A robot's column turns ±155° above a fixed sheet-steel drum, and grinding dust must not enter the cable space through the gap between them. Measured from the turning axis and the floor, the drum's upper edge spans diameters 306 to 310 mm at height 216, and the column's flat underside is at height 218. At the rear the drum gives way to a cast wall of the same height. Cable openings in the column reach out to radius 147, and a stop dog begins at radius 167. The column turns at up to 154°/s. We build 400 robots a year.

The seal has to rub on a 2 mm sheet edge and then on a casting. A rubber lip would want a smooth, continuous track, so I choose oiled wool felt, which tolerates the change.

It is a flat ring, 298 mm inside and 318 mm outside, cut from 2.5 mm felt and glued under the column. In the 2 mm gap it is squeezed by a fifth. The 10 mm width covers the drum's edge with 4 mm to spare on either side. The inner edge, at radius 149, clears the cable openings by 2 mm.

At the rim the felt slides at 2.69 rad/s × 0.154 m = 0.41 m/s. It will wear, and it holds back dust and splashes rather than standing water, so the protection class has to be proved by test.

The part in FreeCAD (millimetres):

```python
"""Rim seal. z = 0 is the face glued under the column, at height 218; z points down, toward the drum."""

import FreeCAD as App
import Part
from FreeCAD import Vector


def make_washer(bore, outer, thick):
    washer = Part.makeCylinder(outer / 2, thick, Vector(0, 0, 0))
    return washer.cut(Part.makeCylinder(bore / 2, thick, Vector(0, 0, 0)))


RIM_SEAL = (298, 318, 2.5)  # oiled felt under the column; it wipes the top of drum and rear wall

result = make_washer(*RIM_SEAL)
Part.show(result)
```
